Spinning nozzle arms under the round deck of a water-jet head need a wall round them that holds up to 0.6 bar of vacuum amid spray and paint chips, with eight closable points for a gauge or rinsing. Measured down from the deck's underside, the arms sweep 333 mm across, the lowest nozzle corner is at 54 (at 64 when the rotor is set 10 lower, for flat and hollow steel) and the steel being cleaned at 82; the deck is 352 across between eight ears, from which spring rods hang on a 376 circle, the first 22.5° from the front, and sixteen M3 screws come through it on a 344 circle, the first 11.25° from the front. Outside, a floating ring of 349.5 bore slides up and down with a lip seal made for a 348 cylinder, which runs between 10 and 48 down, and the ring's top edge must be stopped at 8; we need 50 walls a year.

The seal fixes the outside at 348 mm and the arms fix the inside. A bore of 336 leaves them about 1.5 mm, and the wall is then 6 thick. Vacuum hardly loads it: 0.06 x 171 / 6 = 1.7 MPa.

The top 8 mm is wider, 352. That step stops the floating ring, and it leaves 2.5 mm of metal on either side of the M3 threads. Eight M4 ports go through this collar, midway between screws and clear of the spring rods.

The lower rim is 58 mm down. It guards the nozzles by 4 mm in the rotor's upper setting and stays 24 off the steel. In the lower setting the nozzles stand out 6 mm past the rim, which then doesn't guard them.

It is turned from thick 6061 tube in soft jaws, because a thin ring would be squeezed out of round by hard ones. Hard anodising protects the face on which the seal slides.

The part in build123d (millimetres):

```python
"""Shroud wall. z is measured up from the steel, so the deck's underside is at z = 82; the front is toward -y."""

from math import cos, radians, sin, tan
from build123d import *

FLOAT_UP = 16
PITCH = {3: 0.5, 4: 0.7, 5: 0.8, 6: 1, 8: 1.25, 10: 1.5, 12: 1.75, 16: 2}
DRILL_POINT = 140
SHROUD_R = 176
SLIDE_R = 174
SHROUD_BORE_R = 168
SHROUD_BOTTOM = 24
DECK_BOTTOM = 82
DECK_SCREWS, WALL_PLUGS, WALL_PLUG_Z = 16, 8, 78
SLEEVE_TOP = 58
X, Y, Z = Vector(1, 0, 0), Vector(0, 1, 0), Vector(0, 0, 1)


def facing(at, z, x=None):
    """A place at `at` whose z points along z."""
    z = Vector(z)
    return Location(Plane(at, x_dir=x or (Y if abs(z.X) > 0.99 else X - z * z.dot(X)), z_dir=z))


def spots(way, level, points):
    """Places on the face that looks along `way`; each point gives the two other coordinates."""
    k = [abs(c) for c in way].index(1)
    return [facing((*p[:k], level, *p[k:]), way) for p in points]


def polar(r, angle):
    return r * sin(radians(angle)), -r * cos(radians(angle))


def circle_of(d, count, first=0, centre=(0, 0)):
    return [tuple(c + v for c, v in zip(centre, polar(d / 2, first + 360 * k / count))) for k in range(count)]


def radial(r, angle, z):
    return facing((*polar(r, angle), z), (*polar(1, angle), 0), Z)


DECK_SCREW_POINTS = circle_of(SHROUD_R + SHROUD_BORE_R, DECK_SCREWS, 180 / DECK_SCREWS)


def outline(points, plane=Plane.XY):
    """A closed outline; a third number rounds that corner."""
    with BuildSketch(plane) as sketch:
        with BuildLine():
            Polyline(*[p[:2] for p in points], close=True)
        make_face()
        for p in points:
            if len(p) > 2:
                fillet(sketch.vertices().sort_by_distance(p[:2])[0], p[2])
    return sketch.sketch


def half_section(points):
    """Half the section of a round piece, from (diameter, z); a third number chamfers that corner."""
    flat, corners = [Vector(p[0] / 2, p[1]) for p in points], []
    for k, p in enumerate(points):
        if len(p) > 2:
            corners += [flat[k] + (flat[n % len(flat)] - flat[k]).normalized() * p[2] for n in (k - 1, k + 1)]
        else:
            corners.append(flat[k])
    return outline([(c.X, c.Y) for c in corners], Plane.XZ)


def sink(places, steps):
    with BuildPart(mode=Mode.PRIVATE) as tool:
        revolve(half_section([(0, 0), *[(d, -depth) for d, depth in steps]]), Axis.Z)
    with Locations(*places):
        add(tool.part, mode=Mode.SUBTRACT)


def tip(d):
    return d / 2 / tan(radians(DRILL_POINT / 2))


def drill(places, d, depth, blind=False):
    sink(places, [(d, 0), (d, depth), (0, depth + blind * tip(d))])


def tap(places, m, depth, pitch=None):
    """A blind thread, drilled three pitches deeper."""
    pitch = pitch or PITCH[m]
    core, floor = round(m - pitch, 1), depth + 3 * pitch
    sink(places, [(m, 0), (m, depth), (core, depth), (core, floor), (0, floor + tip(core))])


def tap_through(places, m, depth):
    drill(places, m, depth)


WALL_PORTS = [radial(SHROUD_R, 360 * k / WALL_PLUGS, WALL_PLUG_Z) for k in range(WALL_PLUGS)]

with BuildPart() as part:
    revolve(half_section([(2 * SHROUD_BORE_R, SHROUD_BOTTOM, 0.5), (2 * SLIDE_R, SHROUD_BOTTOM, 1.5), (2 * SLIDE_R, SLEEVE_TOP + FLOAT_UP),
                          (2 * SHROUD_R, SLEEVE_TOP + FLOAT_UP), (2 * SHROUD_R, DECK_BOTTOM), (2 * SHROUD_BORE_R, DECK_BOTTOM)]), Axis.Z)
    tap(spots(Z, DECK_BOTTOM, DECK_SCREW_POINTS), 3, 8)
    tap_through(WALL_PORTS, 4, SHROUD_R - SHROUD_BORE_R + 0.5)  # plugged ports, for a gauge or for rinsing

result = part.part
```
